A small servo motor turns a robot's tool flange through a strain-wave reducer. One piece must hold both in line and close the front of the wrist box. Taking the common axis as datum, the reducer's seat lies 12 mm in front of the motor's, so that the wave generator on the motor shaft sits correctly.

The reducer has a 48 mm pilot, 2.5 mm high, a 79 mm flange and six M4 screws on a 71 mm circle. The motor has a 30 mm pilot and four M4 on a 46 mm circle. The wrist box shares the motor's plane. Its face is 76 × 92 mm, with M4 threads at ±30/±38 and 4 mm dowels at 16/39 and −16/−39.

The drive turns with up to 30 N m, and the tool can bend the joint with 55 N m. Dust must stay out of the box. Four hundred a year are wanted.

Alignment decides this piece: the wave generator must run true in the reducer. I mill it from 6061-T6 plate, 12 mm thick as the two seats demand. Both pilots, 48 and 30 mm, are bored from the reducer's side in one holding, so they share an axis.

The outline is 78 × 92 mm with 9 mm corners, which covers the box's face. Sealant between the two keeps dust out. The four screws to the box stand outside the reducer's flange, with their heads sunk 4.5 mm so that nothing projects. Under a bending load of 55 N m the pairs 60 mm apart see 55 / 0.06 / 2 = 460 N per screw, which is light for an M4.

The reducer's threads enter from the front and the motor's from the back, on different circles. The two dowel holes are reamed 0.03 mm over size, so the whole drive slides off the pins for service. A drilled dot on the front marks the tool's zero.

The model, in CadQuery:

```python
"""J6 adapter.

x runs along the common axis toward the tool: the motor's seat and the box's face lie at x = 40, the reducer's seat at x = 52.
Places on these faces are (y, z) from the axis.
"""

import math
import cadquery as cq

REAM = 0.03  # a reamer so much under or over size holds a dowel fast, or lets it slide
LEAD = 0.5  # lead-in chamfer
POINT = 140  # drill point
PITCH, CORE, CLEAR = 0.7, 3.3, 4.5  # M4
MOTOR_PILOT, MOTOR_CIRCLE = 30, 46
WRIST_FRONT = 40
ADAPTER_FRONT = 52
ADAPTER_SCREWS = [(-30, -38), (-30, 38), (30, -38), (30, 38)]
ADAPTER_DOWELS = [(16, 39), (-16, -39)]


def drilled(d, depth, *wall):
    """A drill with its point, looking down from z = 0. wall: diameter and depth of the thread or the reamed fit above it."""
    top = [(0, 0.5), (wall[0] / 2, 0.5), (wall[0] / 2, -wall[1]), (d / 2, -wall[1])] if wall else [(0, 0.5), (d / 2, 0.5)]
    tip = [(d / 2, -depth), (0, -depth - d / 2 / math.tan(math.radians(POINT / 2)))]
    return cq.Workplane("XZ").polyline(top + tip).close().revolve(360, (0, 0), (0, 1)).val()


def tapped(depth):
    return drilled(CORE, depth + 2 * PITCH, 4, depth)


def reamed(d, depth):
    return drilled(round(d - 0.2, 1), depth + 1, d, depth)


def put(places, tool):
    return places.eachpoint(lambda loc: tool.moved(loc), True)


front = cq.Workplane("YZ", origin=(ADAPTER_FRONT, 0, 0))
back = cq.Workplane(cq.Plane(origin=(WRIST_FRONT, 0, 0), xDir=(0, 1, 0), normal=(-1, 0, 0)))  # its y points to -z

result = (
    cq.Workplane("YZ", origin=(WRIST_FRONT, 0, 0))
    .rect(78, 92)
    .extrude(ADAPTER_FRONT - WRIST_FRONT)
    .edges("|X")
    .fillet(9)
    # reducer and motor, bored in line
    .copyWorkplane(front)
    .cboreHole(MOTOR_PILOT, 48, 3)
    .faces(">X")
    .edges(cq.selectors.RadiusNthSelector(1))
    .chamfer(LEAD)
    .faces("<X")
    .edges(cq.selectors.RadiusNthSelector(1))
    .chamfer(LEAD)
    # screws
    .copyWorkplane(front)
    .pushPoints(ADAPTER_SCREWS)
    .cboreHole(CLEAR, 8, 4.5)
    # reducer screws
    .cut(put(front.polarArray(71 / 2, 30, 360, 6), tapped(8.5)))
    # motor screws
    .cut(put(back.polarArray(MOTOR_CIRCLE / 2, 45, 360, 4), tapped(6.5)))
    # dowels
    .cut(put(back.pushPoints([(y, -z) for y, z in ADAPTER_DOWELS]), reamed(4 + REAM, 6)))
    # zero mark: the tool flange's dowel points to it
    .cut(put(front.pushPoints([(0, -42.7)]), drilled(3, 0.6)))
)
```
